A vacuum lifter's toggle switch must not be knocked, and its charging socket sits right beside it. One guard has to shelter both on the side wall.
- Datum: the wall's outer face, midway between the two, at their height. Toggle at x -10, socket at x +10.
- The toggle's M12 bush stands 6 mm out; its 2.5 mm ring nut also clamps the guard. The lever's tip reaches 20 mm out and swings 8.2 mm to each side. The lever is 4 mm thick; it is pushed toward the socket to grip, and away from it to release, from where it springs back to the middle.
- The socket's flange is 10 mm wide and 2 mm high. An angled plug, 21 mm long, must go on from above.
- Two 2.9 x 13 mm tapping screws come through the 3 mm wall at x ±17, 9 mm below the datum.
- The top edge of the wall is 12.5 mm above the datum.
- On the toggle's side, the rim of the battery gauge begins at x -37.5.
- Rain must not collect. Gloved fingers. 300 a year.

Finger and plug both come from above, so the guard is a cup open at the top: 60 mm wide, 28 mm deep and 22 mm high. Printing it in PA12 needs no tool, which suits 300 a year, and nylon survives knocks.

The plug sets the depth. Inside, the cup reaches 25.5 mm from the wall; less its own 3 mm back, which stands 1 mm further out than the socket's flange, 22.5 mm are free for the 21 mm plug. The lever's tip then stays 5.5 mm behind the front wall.

The back is 3 mm thick, which leaves 3 mm of the toggle's bush for its 2.5 mm nut. The socket gets an 11 mm window, so it seats on the metal wall.

Two bosses, 12 mm long with 2.3 mm pilot holes, take the screws from inside the housing, and their ends stay closed. The other walls are 2.5 mm with a rounded rim, and a 4 mm hole in the floor drains the cup.

Gloves set the width. To grip, a finger pushes the lever from its middle position toward the socket, and a gloved fingertip needs about 20 mm between the lever and the end wall behind it. A cup 50 mm wide, with its middle on the datum, would leave only 10.5 mm. So that end stands 10 mm further out than the other, at x -35, with 20.5 mm for the finger and 2.5 mm left to the gauge.

The part in FreeCAD (millimetres):

```python
"""Switch guard. A cup, open upward; its back lies on y = 0 and its rim on z = 0.

The brief's datum lies at z = -9.5. GUARD_TOP, GUARD_SCREW_H and CONTROL_H count from the foot of the wall.
"""

import FreeCAD as App
import Part
from FreeCAD import Vector

CLEAR = {3: 3.4, 4: 4.5, 5: 5.8, 8: 8.5, 10: 10.8, 12: 12.5, 24: 24.5}  # clearance holes, by thread size
CORNER_R = 1
GUARD_L, GUARD_W, GUARD_H, GUARD_R, GUARD_EDGE_R, GUARD_TOP = 60, 28, 22, 6, 0.8, 45
GUARD_X = -5  # the cup's middle, off the datum to give a gloved finger room beside the lever
GUARD_WALL, GUARD_BACK, GUARD_FLOOR = 2.5, 3, 2
GUARD_SCREW_X, GUARD_SCREW_H, GUARD_BOSS, GUARD_PILOT, GUARD_BOSS_L, DRAIN_D = 17, 26.5, 6.5, 2.3, 12, 4
TOGGLE_X, JACK_X, CONTROL_H, JACK_WINDOW = -10, 10, 35.5, 11


def rounded_box(length, width, height, radius, corner):
    """A box with its upright edges rounded."""
    box = Part.makeBox(length, width, height, corner)
    return box.makeFillet(radius, [e for e in box.Edges if e.BoundBox.ZLength > height / 2])


def edges_at(shape, z):
    """The edges that lie at height z."""
    return [e for e in shape.Edges if abs(e.CenterOfMass.z - z) < 1e-4]


def from_back(x, z, diameter, depth):
    """A cylinder from the back, y = 0, into the cup."""
    return Part.makeCylinder(diameter / 2, depth, Vector(x, 0, z), Vector(0, -1, 0))


control, screw = CONTROL_H - GUARD_TOP, GUARD_SCREW_H - GUARD_TOP
bosses = [(-GUARD_SCREW_X, screw), (GUARD_SCREW_X, screw)]

guard = rounded_box(GUARD_L, GUARD_W, GUARD_H, GUARD_R, Vector(GUARD_X - GUARD_L / 2, -GUARD_W, -GUARD_H))
guard = guard.makeFillet(CORNER_R, edges_at(guard, -GUARD_H))
guard = guard.cut(rounded_box(
    GUARD_L - 2 * GUARD_WALL, GUARD_W - GUARD_WALL - GUARD_BACK, GUARD_H - GUARD_FLOOR, GUARD_R - GUARD_WALL,
    Vector(GUARD_X - GUARD_L / 2 + GUARD_WALL, GUARD_WALL - GUARD_W, GUARD_FLOOR - GUARD_H)))
guard = guard.makeFillet(GUARD_EDGE_R, edges_at(guard, 0))

guard = guard.fuse([from_back(x, z, GUARD_BOSS, GUARD_BOSS_L) for x, z in bosses]).removeSplitter()

holes = [from_back(x, z, GUARD_PILOT, GUARD_BOSS_L - 1) for x, z in bosses]
holes.append(from_back(TOGGLE_X, control, CLEAR[12], GUARD_BACK))
holes.append(from_back(JACK_X, control, JACK_WINDOW, GUARD_BACK))
holes.append(Part.makeCylinder(DRAIN_D / 2, GUARD_H + 2, Vector(0, -GUARD_W / 2, -GUARD_H - 1)))
guard = guard.cut(holes).removeSplitter()

result = guard
Part.show(result)
```
